- What it does: joins a cross slide to the carriage, and lets slides and torch be turned about a vertical axis and clamped.
- Datum: the swivel axis, at the top of the bush's flange; x along the slide, y across it.
- Below: a slit insulating bush, bore 15 mm, 18 mm deep, flange 22 mm across, squeezed by a clamp.
- Above: the slide's flat underside, 95 mm long, from y -3 to 19 mm, with M4 threads 7 mm deep at x ±13.5, y 1 and 12 mm.
- Load: 30 N of torch and hose, up to 158 mm from the axis.
- Turned by hand only when setting up; spatter and dust.
- Needed: 400 a year.

The load is a moment, 30 N x 158 mm = 4.7 N m. In a 15 mm pin that is 4,700/329 = 14 MPa, so 6061 is strong enough and saves weight at the end of the carriage.

Pin and head are milled from one block. A pressed-in pin would put a joint just where the moment is highest. The pin is 18 mm long and uses the bush's full depth, with 0.04 mm of play until the clamp closes, and a small lead-in at its end.

The head is 38 x 26 x 6 mm and reaches from y -8 to 18, under nearly the full width of the slide. Four M4 screws come from below. Two of their heads overlap the edge of the bush's flange, so all four are countersunk flush; a proud head would ride on the flange and lift the post. M4 x 12 screws then go 6 mm into the slide.

CAD program (CadQuery, mm):

```python
"""Swivel post."""

import cadquery as cq

CLEARANCE = {3: 3.4, 4: 4.5, 5: 5.5, 6: 6.6, 8: 8.4, 10: 10.5}
SUNK_HEAD = {4: 9.0}  # ISO 10642
LEAD_IN = 0.4
POST_D, POST_L, POST_HEAD, POST_HEAD_FRONT = 15, 18, (38, 26, 6), 8
POST_SCREWS = [(x, y) for x in (-13.5, 13.5) for y in (1, 12)]

width, depth, thick = POST_HEAD
r = POST_D / 2 - 0.02

underside = cq.Workplane(cq.Plane(origin=(0, 0, 0), xDir=(-1, 0, 0), normal=(0, 0, -1)))
head = (
    cq.Workplane("XY", origin=(0, -POST_HEAD_FRONT, 0))
    .box(width, depth, thick, centered=(True, False, False))
    .copyWorkplane(underside)
    .pushPoints(POST_SCREWS)
    .cskHole(CLEARANCE[4], SUNK_HEAD[4], 90)
)
post = cq.Workplane("XY").circle(r).extrude(-POST_L).faces("<Z").chamfer(LEAD_IN)

result = head.union(post)
```
